Where two edge profiles of a machine's roof meet above a corner post, something has to close the gap. Datum: the post's outer corner and its top face.

- The post is aluminium tube, 38.1 mm square with a 3 mm wall. The part is welded to it.
- The profiles are 25.4 mm wide and 37 mm high, stand on the post and overhang its outer faces by 4 mm. Each ends 21.4 mm from the datum corner.
- Each profile has a light channel in its outer top edge, 12 mm wide and 16 mm deep, open at the end. The part must close it.
- People wipe and brush past this corner, so it must not be sharp.
- It is painted with the roof and carries no working load.
- 1,200 a year.

A small solid block answers this best. Mitred profiles would leave two light channels running into each other, with a thin joint to weld. A block gives both channels a flat end and the weld enough metal.

It is milled from 6061-T6 bar, which welds to the aluminium post. At 25.4 mm square and 37 mm high it continues both profiles and weighs only 64 g, so hollowing it would gain nothing.

The one outer upright edge is rounded to 4 mm and the two outer top edges have a 2 mm chamfer, so the exposed corner is safe to wipe. The other edges are only deburred. Rounding all four upright edges would leave a groove 4 mm wide and 4 mm deep where the block meets each profile. It would bare the profile's square end to passing hands, and the outer 4 mm of the 12 mm light channel would not be closed. The chamfer does take 2 mm off the top corner of the channel's end, but the light's diffuser is rounded to 6 mm there, so the block still covers the diffuser's whole end.

CAD program (CadQuery, mm):

```python
"""Roof corner. The origin is the post's outer corner at its foot; the post's top face is at z = WALL_H, 156.8."""

import cadquery as cq

HEIGHT = 1120
BEAM_Z = 850
BEAM_H = 76.2
ROOF_H = HEIGHT - BEAM_Z - BEAM_H
RIM_W = 25.4
RIM_H = 37
RIM_OUT = 4
WALL_H = ROOF_H - RIM_H

corner = (
    cq.Workplane("XY", origin=(-RIM_OUT, -RIM_OUT, WALL_H))
    .box(RIM_W, RIM_W, RIM_H, centered=False)
    .edges("|Z and <X and <Y")  # only the exposed one: the profiles meet the block at the others
    .fillet(4)
    .faces(">Z")
    .edges("not(>X or >Y)")  # the two outer ones, and the arc between them
    .chamfer(2)
)

result = corner
```
